The measuring chamber of a microplate reader must be dark enough for luminescence in a lit room. Its hood is bent from one 3 mm sheet, and the four upright corners are not welded. This part closes one corner against light.

- Each corner has a 0.4 mm slit between its walls. At the top the sheet is cut away: seen from inside, the opening runs 6 mm along each wall and 6 mm down from the roof.
- The roof's inside is 81 mm above the deck on which the hood stands.
- A moving stage passes 9 mm from the side walls' inner faces.
- The hood is lifted off for cleaning, and the part goes with it.
- Chamber temperature: 55 °C.
- Four per instrument, 1,600 a year.

A bent hood needs cut-away corners, and each leaves a slit and a small open notch that would let room light reach the detectors. A square strip of black foam standing in the corner covers both.

The section is 8 x 8 mm. The notch opens 6 mm along each wall, so 8 mm laps its edges by 2 mm; a 6 mm strip would only meet them edge to edge. The stage sets the upper limit: it passes 9 mm from the wall, which leaves 1 mm.

The strip is 83 mm long, 2 mm more than the height from deck to roof. At 81 mm nothing would squeeze its ends, and a strip cut 0.5 mm short would leave a 0.5 mm gap under the notch or above the deck. Glued hard up against the roof, the 83 mm strip is pressed 2 mm by the deck, and the slit is covered all the way down. Two flat sides lie against the walls and take adhesive, and the strip lifts away with the hood.

Foam follows small errors in the bends, which a rigid corner piece would not. The strips are die-cut from 8 mm sheet, many at a stroke, which suits 1,600 a year.

CAD program (OpenSCAD, mm):

```openscad
// Corner baffle, drawn lying down and not yet squeezed: x runs up the corner, with the deck at x = 0, to the roof's inside.
// DECK_TOP and HOOD_TOP are heights above the bench.

$fn = 96;

DECK_TOP = 124;
HOOD_T = 3;
HOOD_TOP = 208;
BAFFLE = 8;
SQUEEZE = 2;  // extra length, which the deck presses in

translate([-SQUEEZE, -BAFFLE / 2, -BAFFLE / 2])
    cube([HOOD_TOP - HOOD_T - DECK_TOP + SQUEEZE, BAFFLE, BAFFLE]);
```
